A tilting cradle hangs between two fixed frames on 80 mm trunnions. On each side a ring fills the gap between the cradle and the trunnion bearing, and so sets the cradle's sideways position.

- The trunnion is 79.95 to 79.99 mm in diameter where the ring sits.
- One neighbour is the cradle's flat side, with an 80 mm bore chamfered to 82 mm.
- The other is the bearing's inner ring. Its flat face runs from 82 to 89 mm diameter.
- The gap is nominally 4 mm. Welding spread makes it anything from 1 to 7 mm, and it is measured at fitting.
- The ring turns with the cradle. The fixed bearing boss starts 1 mm beyond the inner ring's face and has a 110 mm opening.
- An M20 screw tightened to 80 Nm clamps the stack with about 20 kN.
- 40 a year, in a dusty welding shop.

The gap isn't known until the machine stands together, so this is a plain ring that the lathe can face to any thickness from 1 to 7 mm. It is drawn at the nominal 4 mm, but a ring cut to that would be up to 3 mm too thin for the wider gaps. So the blanks are cut 8 mm thick, and faced on both sides once the gap is measured.

The 80.5 mm bore slides over the trunnion with half a millimetre to spare, because the trunnion does the centring and the ring only fills space. The 96 mm outside diameter covers the whole face of the bearing's inner ring and stays 7 mm inside the edge of the fixed boss's opening, so it can't rub there.

The clamp force bears on the annulus from 82 to 89 mm, about 1,000 mm², so the pressure is 20,000 / 1,000 = 20 MPa. C45 carries that without hardening. Both faces are turned, so that the clamp force bears evenly on the bearing's ring.

CAD program (FreeCAD, mm):

```python
"""Trunnion spacer."""

import FreeCAD as App
import Part
from FreeCAD import Vector

BOSS_IN = 505
PIVOT_INNER = 55  # spherical plain bearing GE80; it takes up what the weldments are out of line
PIVOT_OUTER = 45
BOSS_LIP = 4
SEAT_D = 80
PIVOT_IN = BOSS_IN + BOSS_LIP - (PIVOT_INNER - PIVOT_OUTER) / 2
SPACER_D = 96  # each spacer is faced to the gap measured at fitting, 1 to 7, which sets the cradle between the frames
PLATE_W = 1000
SPACER_T = PIVOT_IN - PLATE_W / 2
SPACER_BORE = SEAT_D + 0.5
bore = SPACER_BORE
outside = SPACER_D
thickness = SPACER_T

disc = Part.makeCylinder(outside / 2, thickness)
hole = Part.makeCylinder(bore / 2, thickness + 2, Vector(0, 0, -1))

result = disc.cut(hole)
Part.show(result)
```
